- Closes the top of a round robot's chassis and carries its upper half.
- Datum: centre of the underside; y forward. Room: radius 241.
- Below: four uprights, M6 threads at x ±160 and ±184, y ±128. Four guide rods, 9.02 spigots 4.5 long, at (±125, ±48), bolted from above. Round each rod a spring, 29 wide, pushes the plate up with 71 N at rest.
- Above: three 40 mm square posts at (±118, -122) and (0, 114), each with four M5 threads on a 29 square and cables or a hose inside. Lidar, 64 wide, at (0, 170), M3 threads on radius 22 at 90, 210 and 330 degrees, cable below. Cover pillars, M4 studs, (±165, ±85).
- Hung below by screws: computer, M4, (±62, ±40); circuit board, M3, (±65, -117 and -183); socket, M4, (37 and 79, 150).
- Load: 350 N through the posts, half on the front one.
- 1,000 a year.

Everything meets this plate at a hole, so it stays flat: a disc of 5 mm S235, radius 238, laser cut, tapped and powder coated.

The front post is the hard case. It stands midway between uprights 320 apart and brings about 175 N, or 14 N m. Counting only a strip 100 wide, less the 26 mm cable hole, that gives 45 MPa. The springs push up right beside the rods' bolts, which hold the plate there, so they hardly bend it.

The posts' twelve M5 screws come from below and are countersunk. The computer, board, socket and cover pillars screw into threads in the plate itself, which saves nuts in a crowded space.

The rods' holes are 9.1 for 9.02 spigots, close enough to locate the rods. Powder adds 0.06 to 0.1 a face and would close them to 8.98 or less, so they are cut at 8.8 and reamed to 9.1 after coating; the threads are plugged meanwhile. The plate then goes over all four rods with a push: a hole 0.1 out of place has 0.04 of play, and bends its rod, 12 thick and 141 long, by the other 0.06 with some 14 N. The uprights' holes are 6.6 for M6, so the rods decide where the plate sits. A 14 mm hole passes the lidar's cable.

The model, in build123d:

```python
"""Top plate."""

import math
from build123d import *

SIDES = (-1, 1)
PLATE_T = 5
PLATE_R = 238
UPRIGHT_X = 172
UPRIGHT_Y = 112
UPRIGHT_HOLE, UPRIGHT_PITCH = 16, 24
UPRIGHT_SCREWS = [(i * (UPRIGHT_X + k * UPRIGHT_PITCH / 2), j * (UPRIGHT_Y + UPRIGHT_HOLE)) for i in SIDES for j in SIDES for k in SIDES]
POST_PORTS = 29
POSTS = [(-118, -122), (118, -122), (0, 114)]
POST_PORT_SPOTS = [(i * POST_PORTS / 2, j * POST_PORTS / 2) for i in SIDES for j in SIDES]
POST_SCREWS = [(x + u, y + v) for x, y in POSTS for u, v in POST_PORT_SPOTS]
POST_CABLE_D = 26
COVER_SCREWS = [(i * 165, j * 85) for i in SIDES for j in SIDES]
LIDAR_Y = 170
LIDAR_PORTS = [(22 * math.cos(math.radians(a)), 22 * math.sin(math.radians(a))) for a in (90, 210, 330)]
LIDAR_SCREWS = [(x, LIDAR_Y + y) for x, y in LIDAR_PORTS]
ROD_X = 125
ROD_Y = 48
ROD_TOP_SEAT = 9.1
RODS = [(i * ROD_X, j * ROD_Y) for i in SIDES for j in SIDES]
COMPUTER_SCREWS = [(i * 62, j * 40) for i in SIDES for j in SIDES]
BOARD_EDGE = 5
CONTROL_BOARD, CONTROL_Y = (140, 76), -150
SHELL_PLUG_AT = (58, 150)
SHELL_PLUG_PITCH = 42
SHELL_PLUG_SCREWS = [(SHELL_PLUG_AT[0] + i * SHELL_PLUG_PITCH / 2, SHELL_PLUG_AT[1]) for i in SIDES]


def peg(start, way, length, d, d_end=None):
    """A pin, boss or bore from a point along a direction; it tapers to d_end."""
    plane = Plane(start, z_dir=way)
    return Solid.make_cone(d / 2, d_end / 2, length, plane) if d_end else Solid.make_cylinder(d / 2, length, plane)


def board_ports(size):
    return [(i * (size[0] / 2 - BOARD_EDGE), j * (size[1] / 2 - BOARD_EDGE)) for i in SIDES for j in SIDES]


UP = (0, 0, 1)
CUT = Mode.SUBTRACT
CONTROL_SCREWS = [(x, CONTROL_Y + y) for x, y in board_ports(CONTROL_BOARD)]
PLATE_TAPS = {4: COVER_SCREWS + COMPUTER_SCREWS + SHELL_PLUG_SCREWS, 3: CONTROL_SCREWS}
CSK_D = 11.2  # ISO 10642 M5


def countersinks(z, way):
    """Through holes for the posts' screws, sunk from the face at z."""
    return [peg((x, y, z), way, PLATE_T, 5.5).fuse(peg((x, y, z), way, (CSK_D - 5.5) / 2, CSK_D, 5.5)) for x, y in POST_SCREWS]


with BuildPart() as plate:
    with BuildSketch():
        Circle(PLATE_R)
        for d, spots in [(6.6, UPRIGHT_SCREWS), (ROD_TOP_SEAT, RODS), (POST_CABLE_D, POSTS), (14, [(0, LIDAR_Y)]), (3.4, LIDAR_SCREWS), *PLATE_TAPS.items()]:
            with Locations(*spots):
                Circle(d / 2, mode=CUT)
    extrude(amount=PLATE_T)
    add(countersinks(0, UP), mode=CUT)

result = plate.part
```
